The spar of a drone's inner wing panel is overloaded in shear where the joining tubes hand over their load. Design a reinforcement for it.

The spar runs 303 mm from root rib to outer rib. It has carbon caps of 3 × 3 mm under the upper skin and over the lower one, with a 3 mm plywood web between them. All three are flush at the rear, and there the space is free for 20 mm, but only for 3.3 mm over the last 24 mm before the outer rib. Between the skins there is about 28 mm at the root and 26 mm at the outer end.

Measured from the root rib, saddles on the front face bring in the load at 15 and 151 mm (68 N m at the root joint, 3 g), and at 184 and 288 mm (37 N m at the outer joint).

Service is outdoors, up to 45 °C. Quantity: 240 a year.

Between its two saddles the root joint's 68 N m becomes a shear force of 68 / 0.136 = 500 N. The web alone is just under 22 mm high and 3 mm thick, so it would carry 500 / 65 = 7.7 MPa, and all of it would pass through 3 mm wide glue lines at the caps.

I add a second plate of 3 mm birch plywood on the rear face. It spans the full height between the skins, about 27 mm at the root, and so laps both caps. Web and plate together have about 147 mm², which brings the shear down to about 3.4 MPa. The laps add 3 mm of glue along each cap.

The outer joint brings 37 / 0.104 = 356 N in the same way, so the plate runs the whole 303 mm and ends a glue line short of the outer rib.

Its edges follow the tapering wing. A laser cuts that outline directly, and varnish protects it.

The model, in CadQuery:

```python
"""Inner spar doubler."""

import cadquery as cq

BOND = 0.15  # glue line
PLY = 3  # frames, ribs and webs
SKIN = 1
CORE = SKIN + BOND  # where what is bonded inside the skins begins
ROOT_X, JOINT_X, TIP_X = 103, 412, 1150
ROOT_LE, TIP_LE, WING_TE = -92, 14, 182
TE_LAND = 2
CLARK_Y = {1: [(0, 0), (0.003, 0.04), (0.12, 0.105), (0.45, 0.1155), (0.7, 0.063)], -1: [(0, 0), (0.002, 0.03), (0.08, 0.0345), (0.25, 0.028125)]}
TIP_SPIGOT = 12
SPAR_Y = 54.5
AILERON_X = 560
REAR_SPAR_Y = 123.5


def around(middle, size):
    return middle - size / 2, middle + size / 2


def foil_side(foil, side, le, te, inset, count=12):
    """One side of an airfoil as (y, z), inset from its skin: the curved part from the leading edge, then the end of the straight flank."""
    poles, chord = foil[side], te - TE_LAND - le - SKIN
    points = [(le + inset, 0)]
    for k in range(1, count + 1):
        row, t = [cq.Vector(*pole) * chord for pole in poles], k / count
        while len(row) > 2:
            row = [a + (b - a) * t for a, b in zip(row, row[1:])]
        along = (row[1] - row[0]).normalized()
        point = row[0] + (row[1] - row[0]) * t + cq.Vector(-along.y, along.x) * (SKIN - inset)
        points.append((le + SKIN + point.x, side * point.y))
    (y, z), fall = points[-1], flank_fall(foil, side)
    end = min(te, y + abs(z) / fall)
    return points + [(end, z - side * fall * (end - y))]


def flank_fall(foil, side):
    return foil[side][-1][1] / (1 - foil[side][-1][0])


def foil_z(foil, side, le, te, inset, y):
    points = foil_side(foil, side, le, te, inset, 60)
    (y0, z0), (y1, z1) = next((pair for pair in zip(points, points[1:]) if pair[1][0] >= y), points[-2:])
    return z0 + (z1 - z0) * (y - y0) / (y1 - y0)


def wing_row(x):
    return x, ROOT_LE + (TIP_LE - ROOT_LE) * (x - ROOT_X) / (TIP_X - ROOT_X), WING_TE


def wing_z(x, y, side, inset=0.0):
    return foil_z(CLARK_Y, side, *wing_row(x)[1:], inset, y)


def plate(outline, thickness=PLY):
    """A flat piece about its middle plane."""
    return outline.extrude(thickness).translate((0, 0, -thickness / 2))


SPARS = {"inner": (ROOT_X + PLY, JOINT_X - PLY), "outer": (JOINT_X + PLY, TIP_X - TIP_SPIGOT), "rear": (AILERON_X, TIP_X - TIP_SPIGOT)}


def spar_line(panel, side, depth=0.0):
    """The line along a spar, depth inside the skin's glue line, from the spar's inner end."""
    (start, end), y = SPARS[panel], REAR_SPAR_Y if panel == "rear" else SPAR_Y
    xs = [start + (end - start) * k / 6 for k in range(7)]
    return [(x - start, side * (min(abs(wing_z(x, at, side, CORE)) for at in around(y, PLY)) - depth)) for x in xs]


def between_lines(top, bottom):
    return (
        cq.Workplane("XY")
        .moveTo(*top[0])
        .spline(top[1:], includeCurrent=True)
        .lineTo(*bottom[-1])
        .spline(bottom[-2::-1], includeCurrent=True)
        .close()
    )


DOUBLER_ENDS = {"inner": JOINT_X - PLY, "outer": AILERON_X - PLY}
panel = "inner"

beyond = (
    cq.Workplane("XY", origin=(DOUBLER_ENDS[panel] - SPARS[panel][0] - BOND, 0, 0))
    .box(TIP_X, 80, 2 * PLY, centered=(False, True, True))
)

result = plate(between_lines(spar_line(panel, 1, BOND), spar_line(panel, -1, BOND))).cut(beyond)
```
